A servo tilts a drone's tail 30° each way through one pair of spur gears. Design the larger gear, which sits on the tail's shaft.

The pinion has 18 teeth of module 0.8 and 20° pressure angle. Its axis is 21.6 mm from the shaft's. Measured forward from the front bearing's face, it covers 2.7 to 8.3 mm. The bearing's inner ring is 14.88 mm across outside; the fixed housing round it ends flush with the ring. The heads of the housing's four screws stand 2.5 mm ahead of that face, and reach in to 13.7 mm from the shaft's axis.

The shaft is 12 mm, with a flat 5 mm from its axis. A nut on it presses our front face, at 8 mm, and through us clamps the inner ring.

The tail sees up to 1.4 N m when the servo pushes at full force, and it reverses constantly in flight. Play shows as a wandering nose. Dust and dew reach the gears. Production is 100 aircraft a year, with one gear in each.

The centre distance fixes the count: 2 x 21.6 / 0.8 - 18 = 36 teeth, which also doubles the servo's torque.

At 1.4 N m the tooth force is 1.4 / 0.0144 = 97 N. With teeth 5 mm wide the root stress is 97 / (5 x 0.8 x 0.38) = 64 MPa. Plastic would be marginal under constant reversal, and steel is heavier than needed, so I take 7075 aluminium. The blank is turned and the teeth are hobbed, thinned by only 0.05 mm for play. Bare, they would corrode in the dew and wear in the dust, so the gear is hard anodised; all sizes here hold after coating.

The teeth lie 3 to 8 mm ahead of the bearing, within the pinion's width. Behind them a boss 14.8 mm across and 3 mm long presses on the inner ring alone and holds the teeth off the housing, 0.5 mm clear of its screw heads. The bore is 12.04 mm with a flat at 5.02 mm: the flat carries the torque, and the nut takes out the remaining play.

The model, in CadQuery:

```python
"""Tail gear. z = 0 is its front face, 8 mm ahead of the bearing's face, and z points aft.

GEAR_Y and FRAME_Y are the places of these two faces along the aircraft.
"""

import math
import cadquery as cq

FRAME_Y = 285
SHAFT_D = 12
SHAFT_FLAT = 5
SHAFT_COLLAR = (14.8, 4)
MODULE = 0.8
GEAR_TEETH = 36
BACKLASH = 0.05
GEAR_Y = 277
GEAR_W = 5
GEAR_BORE = SHAFT_D + 0.04
GEAR_FLAT = SHAFT_FLAT + 0.02


def sin(angle):
    return math.sin(math.radians(angle))


def cos(angle):
    return math.cos(math.radians(angle))


def tan(angle):
    return math.tan(math.radians(angle))


def teeth(count, width):
    """A spur gear of 20 degrees, with a tooth on +x."""
    pitch = MODULE * count / 2
    base, root, tip = pitch * cos(20), pitch - 1.25 * MODULE, pitch + MODULE

    def half_angle(r):
        roll = math.acos(min(base / r, 1))
        return math.degrees((math.pi * MODULE / 2 - BACKLASH) / (2 * pitch) + tan(20) - math.radians(20) - math.tan(roll) + roll)

    def spot(r, angle):
        return (r * cos(angle), r * sin(angle))

    radii = [base + (tip - base) * k / 4 for k in range(5)]
    outline = cq.Workplane("XY").moveTo(*spot(root, -half_angle(root)))
    for a in (360 * k / count for k in range(count)):
        up, down = ([spot(r, a + side * half_angle(r)) for r in radii] for side in (-1, 1))
        outline = (
            outline.lineTo(*up[0])
            .spline(up[1:], includeCurrent=True)
            .threePointArc(spot(tip, a), down[-1])
            .spline(down[-2::-1], includeCurrent=True)
            .lineTo(*spot(root, a + half_angle(root)))
            .threePointArc(spot(root, a + 180 / count), spot(root, a + 360 / count - half_angle(root)))
        )
    return outline.close().extrude(width)


collar = (
    cq.Workplane("XY")
    .workplane(offset=GEAR_W)
    .circle(SHAFT_COLLAR[0] / 2)
    .extrude(FRAME_Y - GEAR_Y - GEAR_W)
)

flat_x = math.sqrt((GEAR_BORE / 2) ** 2 - GEAR_FLAT**2)
bore = (
    cq.Workplane("XY")
    .moveTo(flat_x, -GEAR_FLAT)
    .threePointArc((0, GEAR_BORE / 2), (-flat_x, -GEAR_FLAT))
    .close()
    .extrude(FRAME_Y - GEAR_Y)
)

result = teeth(GEAR_TEETH, GEAR_W).union(collar).cut(bore)
```
